Over the tail electronics of a spraying drone goes a removable upper cover, 20,000 a year, which keeps out rain, dust and the daily hose and carries two 40 g satellite antennas that need a level seat and open sky. From the middle of the lower tub's front edge, at rim level, the tub's outline runs through corners at (±126, 0), (±175, 38), (±175, 116) and (±130, 188) mm, its screw bosses for 3.5 mm tapping screws stand level with the rim at (±150, 54) and (±110, 161), and foam tape 1.5 mm thick must be pressed to 1 mm between the rims. Over its middle 180 mm the tub's front edge is cut down by 22 mm for cables, and a foam strip round them fills the opening up to rim level. Each antenna has a 44 mm foot and a 12 mm long M12 stud, and they belong at (±115, 76); sun and crop chemicals reach the whole outside.

Sunlight and a large thin shell point to ASA, injection moulded, with 2.5 mm walls and 10 mm edge radii. The walls lean in by 1.5°, so the shell leaves the tool upward without slides.

- The rim follows the tub's outline but starts 1 mm above it. The four screw bosses reach down to the tub's own bosses, so plastic meets plastic there and the tape is always pressed to 1 mm, however hard the screws are driven.
- The screws sit in wells with 3 mm floors. A 13 mm screw then keeps 10 mm for the tub.
- The roof is flat, 52 mm above the tub's rim, as far back as 116 mm. Both antenna feet lie wholly on it, over 12.4 mm holes for their studs. Behind that it slopes down.
- The side facing the frame is closed by the same wall. Over the cables its tape bears on the foam strip, not on a rim.
- Water can stand in the wells, and about 0.2 mm is open round each screw, so with plain bosses it would run out between hood and tub into the bay. The last 1.2 mm of each hood boss is therefore stepped down to 7.2 mm across, for an O-ring 7 x 1.5 mm that the tub's boss presses by a fifth. Water that passes a screw's head can then only run on down the tub's pilot hole, which opens to the outside below. The step is still wider than the screw's head, and the rings grip it, so they come off and go back with the hood.
- Water can also creep under the antenna feet, where about 0.2 mm is open round each stud. A bead of neutral silicone just inside the rim of each foot keeps it out, and needs a day to cure before the first hosing. It isn't disturbed later, as the antennas stay on the hood when that comes off.

The part in build123d (millimetres):

```python
"""Tail hood. Z = 0 is the tub's rim, level with the drone's arms; the tub's front edge lies at Y = 34."""

import math
from functools import cache
from typing import NamedTuple
from build123d import *

class Arm(NamedTuple):
    name: str
    side: int  # +1 on +X
    end: int  # -1 at the nose
    root_y: float
    root_z: float
    sweep: float  # from the X axis toward its end
    length: float  # from the hinge's abutment to the rotor
    roll: float  # of the hinge pin round the arm, so that the arms nest
    fold: float
    spin: int  # +1 anticlockwise from above
    azimuth: float  # of the blades, from the arm
    park: float  # of the folded blades, outward from the arm


FRONT = dict(end=-1, root_y=-322, root_z=358, sweep=30, length=797, roll=-11.5, fold=119, park=4)
REAR = dict(end=1, root_y=310, root_z=442, sweep=35, length=708, roll=12, fold=126.5, park=0)
ARMS = [
    Arm("front left", 1, spin=-1, azimuth=29, **FRONT),
    Arm("front right", -1, spin=1, azimuth=35, **FRONT),
    Arm("rear left", 1, spin=1, azimuth=86, **REAR),
    Arm("rear right", -1, spin=-1, azimuth=30, **REAR),
]
NOSE, TAIL = ARMS[0], ARMS[2]
THREAD_DRAFT = 0.6
WALL = 2.5  # of the mouldings
FAR = 1000
TAPPING_CLEAR = 3.9
WELL_D, WELL_BOSS, WELL_FLOOR, WELL_GRIP, WELL_PILOT = 7.4, 10.6, 3, 11, 3.1  # screw wells of split housings
RING_STEP_D, RING_STEP = 7.2, 1.2  # at the foot of each boss, for an O-ring 7 x 1.5
FRAME_OUT = 34
FRAME_NOTCH = 105
FRAME_SILL = -22
SKIN_DRAFT, SKIN_R, SKIN_REACH = 1.5, 10, 260
NOSE_PLAN = [(132, 34), (203, 80), (203, 120), (180, 200)]
NOSE_SIDE = [(0, -76), (150, -76), (176, -68), (176, 11), (152, 32), (88, 57), (0, 57)]
NOSE_FRONT = [(150, -98), (230, -38), (230, 6), (150, 84)]
HUMP_PLAN = [(110, 38), (110, 105), (24, 200)]
HUMP_SIDE = [(0, -60), (178, -60), (183, -52), (183, 26), (148, 74), (56, 102), (40, 60), (0, 60)]
HUMP_FRONT = [(40, -90), (104, 44), (46, 112)]
NOSE_SEAM = 158
SEAM_GAP = 1
NOSE_SCREWS = [(side * x, y) for x, y in ((180, 110), (140, 60)) for side in (1, -1)]
TAIL_PLAN = [(126, 34), (175, 72), (175, 150), (130, 222)]
TAIL_SIDE = [(0, -76), (200, -76), (240, -30), (240, 5), (150, 52), (0, 52)]
TAIL_FRONT = [(125, -100), (210, -35), (210, 5), (125, 80)]
TAIL_SCREWS = [(side * x, y) for x, y in ((150, 88), (110, 195)) for side in (1, -1)]
TUB_FLOOR = -76
GNSS_AT = (115, 110)
ADD, CUT, KEEP = Mode.ADD, Mode.SUBTRACT, Mode.INTERSECT
UP = (0, 0, 1)
SIDES = (1, -1)


def tan(angle):
    return math.tan(math.radians(angle))


def rect(x0, x1, y0, y1, r=0):
    (x0, x1), (y0, y1) = sorted((x0, x1)), sorted((y0, y1))
    return [(x0, y0, r), (x1, y0, r), (x1, y1, r), (x0, y1, r)]


def both_halves(half):
    """An outline from its half on +X."""
    return [*half, *((-p[0], *p[1:]) for p in reversed(half) if p[0])]


def figure(outline, inset=0):
    """The sketch of an outline of corners (x, y) or (x, y, radius), set in all round by inset."""
    points = [Vector(*p[:2]) for p in outline]
    radii = [p[2] if len(p) > 2 else 0 for p in outline]
    if sum(a.cross(b).Z for a, b in zip(points, points[1:] + points[:1])) < 0:
        points, radii = points[::-1], radii[::-1]
    corners = []
    for k, (point, radius) in enumerate(zip(points, radii)):
        before, after = (point - points[k - 1]).normalized(), (points[(k + 1) % len(points)] - point).normalized()
        half = math.atan2(before.cross(after).Z, before.dot(after)) / 2
        inward = Vector(UP).cross(before + after).normalized()
        point += inward * (inset / math.cos(half))
        if radius:
            radius = max(radius - inset * math.copysign(1, half), 0.2)
            run, rise = radius * abs(math.tan(half)), math.copysign(radius / math.cos(half) - radius, half)
            corners.append([point - before * run, point + inward * rise, point + after * run])
        else:
            corners.append([point])
    edges = []
    for corner, following in zip(corners, corners[1:] + corners[:1]):
        if len(corner) == 3:
            edges.append(Edge.make_three_point_arc(*corner))
        if (following[0] - corner[-1]).length > 1e-5:
            edges.append(Edge.make_line(corner[-1], following[0]))
    return Face(Wire(edges))


def pad(outline, z0, z1, draft=0, mode=ADD, on=Plane.XY, inset=0):
    """Extrudes an outline from z0 to z1 over a plane; it narrows by the draft on the way."""
    wide, narrow = (z0, z1) if draft >= 0 else (z1, z0)
    way, high = math.copysign(1, narrow - wide), abs(z1 - z0)
    with BuildPart() as upright:
        extrude(figure([(p[0], way * p[1], *p[2:]) for p in outline], inset + min(0, high * tan(draft))), high, taper=abs(draft))
    add(Plane(on.offset(wide).origin, on.x_dir, on.z_dir * way).location * upright.part, mode=mode)


def posts(spots, d, z0, z1, draft=0, mode=ADD, on=Plane.XY):
    """Round bosses or cored holes, d across at z0; they narrow by the draft toward z1."""
    high, foot = abs(z1 - z0), (Align.CENTER, Align.CENTER, Align.MIN)
    with Locations(*[Plane(on.from_local_coords((*p, z0)), on.x_dir, on.z_dir * (z1 - z0)) for p in spots]):
        if draft:
            Cone(d / 2, d / 2 - high * tan(draft), high, align=foot, mode=mode)
        else:
            Cylinder(d / 2, high, align=foot, mode=mode)


def screw_wells(spots, within, way, deep, grips, on=Plane.XY):
    """Bosses from the parting to the wall of a split housing, cored from outside. The half that grips has the pilot holes."""
    with BuildPart() as bosses:
        posts(spots, WELL_BOSS, 0, way * deep, -THREAD_DRAFT, on=on)
        add(within, mode=KEEP)
    add(bosses.part)
    floor = WELL_GRIP if grips else WELL_FLOOR
    posts(spots, WELL_D, way * floor, way * deep, -THREAD_DRAFT, CUT, on)
    posts(spots, WELL_PILOT if grips else TAPPING_CLEAR, way * floor, 0, THREAD_DRAFT, CUT, on)


ACROSS = Plane.XZ  # sketches in (x, z); heights run along -Y
ALONG = Plane.YZ  # sketches in (y, z); heights run along +X
BAY_WINDOW = both_halves([(FRAME_NOTCH - 17, FRAME_SILL, 3), (FRAME_NOTCH - 15, 0)])


@cache
def facets(plan, side, front):
    """A body from its three outlines, less its edge radius. Its walls lean in above and below the arms' level, and toward its end."""
    with BuildPart() as form:
        for way in SIDES:
            pad(both_halves(plan), 0, way * SKIN_REACH / 2, SKIN_DRAFT, inset=SKIN_R)
        pad(side, -FAR, FAR, mode=KEEP, on=ALONG, inset=SKIN_R)
        pad(both_halves(front), 0, -SKIN_REACH, SKIN_DRAFT, KEEP, ACROSS, SKIN_R)
    return form.part


def carved(plan, side, front, inset):
    with BuildPart() as form:
        add(facets(plan, side, front))
        offset(amount=SKIN_R - inset, kind=Kind.ARC)
    return form.part


@cache
def skin(arm, inset):
    with BuildPart() as form:
        for outlines in ((NOSE_PLAN, NOSE_SIDE, NOSE_FRONT), (HUMP_PLAN, HUMP_SIDE, HUMP_FRONT)) if arm is NOSE else ((TAIL_PLAN, TAIL_SIDE, TAIL_FRONT),):
            add(carved(*map(tuple, outlines), inset))
    return form.part


@cache
def hollow_skin(arm):
    with BuildPart() as part:
        add(skin(arm, 0))
        add(skin(arm, WALL), mode=CUT)
    return part.part


def half_shell(arm, way):
    """The hood (way 1) or tub (-1) of a bay; the tub has a window toward the frame."""
    add(hollow_skin(arm))
    pad(rect(-FAR, FAR, 0, NOSE_SEAM if arm is NOSE else FAR), SEAM_GAP if way > 0 else 0, way * FAR, mode=KEEP)
    pad(BAY_WINDOW, 0, -FRAME_OUT - 6, mode=CUT, on=ACROSS)
    screw_wells(NOSE_SCREWS if arm is NOSE else TAIL_SCREWS, skin(arm, WALL / 2), way, -TUB_FLOOR, way < 0)


GNSS_SPOTS, TAIL_TOP = [(side * GNSS_AT[0], GNSS_AT[1]) for side in SIDES], TAIL_SIDE[-1][1]

with BuildPart() as ring_seats:
    posts(TAIL_SCREWS, WELL_BOSS + 1, 0, RING_STEP)
    posts(TAIL_SCREWS, RING_STEP_D, 0, RING_STEP, mode=CUT)

with BuildPart() as part:
    half_shell(TAIL, 1)
    add(ring_seats.part, mode=CUT)
    posts(GNSS_SPOTS, 12.4, TAIL_TOP - WALL, TAIL_TOP, mode=CUT)  # sealed with silicone under the antennas' feet

result = part.part
```
